Your gear sits over an obstacle. In this servo a fixed 1.2 mm pin stands on a hood that covers the motor's pinion, and the gear has to turn on that pin and round the hood. Measure z from the underside of the gear's large toothed wheel, mm.

The hood reaches a radius of 2.23 up to z 1.15, then 1.4 up to z 2.55, where its top is the lower thrust face. The upper thrust face is at z 8.7.

Drive comes from a 10-tooth pinion: module 0.3, 25 degrees, shift +0.3, z −0.3 to 1.6. The gear drives a 27-tooth wheel: module 0.35, 25 degrees, shift −0.25, z 5.85 to 8.45. Both turn on one axis 6.3 away. Between them, z 1.85 to 5.85, that axis carries teeth of 2.87 radius.

Stall forces are 9.5 N in and 27 N out; speed is up to 830 rpm. Greased. Yearly need: 100,000.

The hood takes up the space where the hub would be, so the gear is shaped like a hat. A hollow crown, 6.4 across with a 0.8 wall, drops over the hood with about 0.16 of room. It still clears the neighbouring teeth by about 0.2. The crown's 0.9 top runs on the hood's thrust face.

The 32-tooth wheel is a 1.5 brim round the foot of the crown. Above the crown, a neck 4.2 across carries the foot of the 9-tooth pinion. The pinion is 3 long and covers the driven wheel to within 0.1 as the gear floats. A 2.4 hub takes the upper thrust, and total float is 0.15.

PA6-GF30 suits the 27 N at the small teeth, and one moulding joins all these diameters. It fills through the cored bore. That gate is drilled out and the bore reamed to 1.23, because a moulded hole this small and long would not run true enough.

CAD program (CadQuery, mm):

```python
"""Second gear."""

from math import acos, cos, degrees, pi, radians, sin, tan
import cadquery as cq

DRAFT = 0.5
WALL = 0.9
RIB = 0.8
ROOT_R = 0.3
LEAD_IN = 0.3
SLOPE = tan(radians(DRAFT))
STAGES = [(0.2, 10, 52, 0.35, 20), (0.3, 10, 32, 0.3, 25), (0.35, 9, 27, 0.25, 25), (0.5, 9, 25, 0.25, 25)]  # 138.7 to 1
BACKLASH, ROOT_GAP, TOPPING = 0.05, 0.07, 0.005
SHORT_PIN_D = 1.2
PIN_SLIP = 0.03
FAR_BORE = SHORT_PIN_D + PIN_SLIP
HUB_H = 0.2
GEAR2_FACE = 1.5
GEAR2_PINION = 3
GEAR2_H = 8.6
GEAR2_HUB_D = 2.4
CROWN_D, CROWN_H, CROWN_R, CROWN_NECK_D = 6.4, 3.5, 0.6, 4.2


def level(z, x=0):
    """A horizontal sketch plane."""
    return cq.Workplane("XY", origin=(x, 0, z))


def polar(r, angle):
    return r * cos(radians(angle)), r * sin(radians(angle))


def teeth(module, count, shift, pressure_angle, thinner, first, z):
    """An involute gear outline, with one tooth at the angle `first`. Each root is one full round, tangent to both flanks."""
    pitch_r, alpha, step = module * count / 2, radians(pressure_angle), 360 / count
    tip_r, root_r, base_r = pitch_r + module * (shift + 1), pitch_r + module * (shift - 1) - max(module / 4, ROOT_GAP), pitch_r * cos(alpha)

    def lean(r):
        """The flank's angle to the radius at r."""
        return acos(min(base_r / r, 1))

    def half(r):
        """Half the angle that a tooth takes at radius r."""
        return degrees((pi / 2 + 2 * shift * tan(alpha) - thinner / module) / count + tan(alpha) - alpha - tan(lean(r)) + lean(r))

    def bottom(r):
        """The root radius that a round gives which leaves the flanks at radius r."""
        gap = radians(step / 2 - half(r))
        return r * cos(gap) - r * sin(gap) * (1 - sin(lean(r) + gap)) / cos(lean(r) + gap)

    while 2 * tip_r * radians(half(tip_r)) < module / 4:  # pointed teeth are topped to a land of a quarter module
        tip_r -= TOPPING
    foot_r = root_r
    for _ in range(30):
        foot_r += root_r - bottom(foot_r)
    flank_r = max(foot_r, base_r)
    middle_r = (flank_r + tip_r) / 2
    outline = level(z).moveTo(*polar(foot_r, first - half(foot_r)))
    for middle in (first + k * step for k in range(count)):
        if foot_r < base_r:
            outline = outline.lineTo(*polar(base_r, middle - half(base_r)))
        outline = (
            outline
            .threePointArc(polar(middle_r, middle - half(middle_r)), polar(tip_r, middle - half(tip_r)))
            .threePointArc(polar(tip_r, middle), polar(tip_r, middle + half(tip_r)))
            .threePointArc(polar(middle_r, middle + half(middle_r)), polar(flank_r, middle + half(flank_r)))
        )
        if foot_r < base_r:
            outline = outline.lineTo(*polar(foot_r, middle + half(foot_r)))
        outline = outline.threePointArc(polar(root_r, middle + step / 2), polar(foot_r, middle + step - half(foot_r)))
    return outline.close()


def pinion(stage, toward, z):
    """The pinion of a stage, with a tooth facing its wheel at the angle `toward`."""
    module, count, _, shift, pressure_angle = STAGES[stage]
    return teeth(module, count, shift, pressure_angle, 0, toward, z)


def wheel(stage, toward, z):
    """The wheel of a stage, with a gap facing its pinion at the angle `toward`."""
    module, _, count, shift, pressure_angle = STAGES[stage]
    return teeth(module, count, -shift, pressure_angle, BACKLASH, toward + 180 / count, z)


bore = FAR_BORE

crown = (
    cq.Workplane("XZ")
    .polyline([(0, GEAR2_FACE), (CROWN_D / 2, GEAR2_FACE), (CROWN_D / 2 - CROWN_H * SLOPE, CROWN_H), (0, CROWN_H)])
    .close()
    .revolve(360, (0, 0, 0), (0, 1, 0))
    .faces(">Z").edges().fillet(CROWN_R)
)
pinion_z = GEAR2_H - HUB_H - GEAR2_PINION
# a neck, which carries the pinion's teeth at their foot
neck = level(CROWN_H).circle(CROWN_NECK_D / 2).extrude(pinion_z - CROWN_H)
hub = level(GEAR2_H - HUB_H).circle(GEAR2_HUB_D / 2).extrude(HUB_H)
hollow = (
    cq.Workplane("XZ")
    .polyline([(0, 0), (CROWN_D / 2 - RIB, 0), (CROWN_D / 2 - RIB - CROWN_H * SLOPE, CROWN_H - WALL), (0, CROWN_H - WALL)])
    .close()
    .revolve(360, (0, 0, 0), (0, 1, 0))
    .faces(">Z").edges().fillet(ROOT_R)
)
lead_in = cq.Solid.makeCone(FAR_BORE / 2 + LEAD_IN, FAR_BORE / 2, LEAD_IN, pnt=cq.Vector(0, 0, CROWN_H - WALL))

gear = (
    wheel(1, 0, 0).extrude(GEAR2_FACE)
    .union(crown)
    .union(neck)
    .union(pinion(2, 0, pinion_z).extrude(GEAR2_PINION))
    .union(hub)
    .cut(hollow)
    .cut(level(0).circle(bore / 2).extrude(GEAR2_H))
    .cut(cq.Workplane(obj=lead_in))
)

result = gear
```
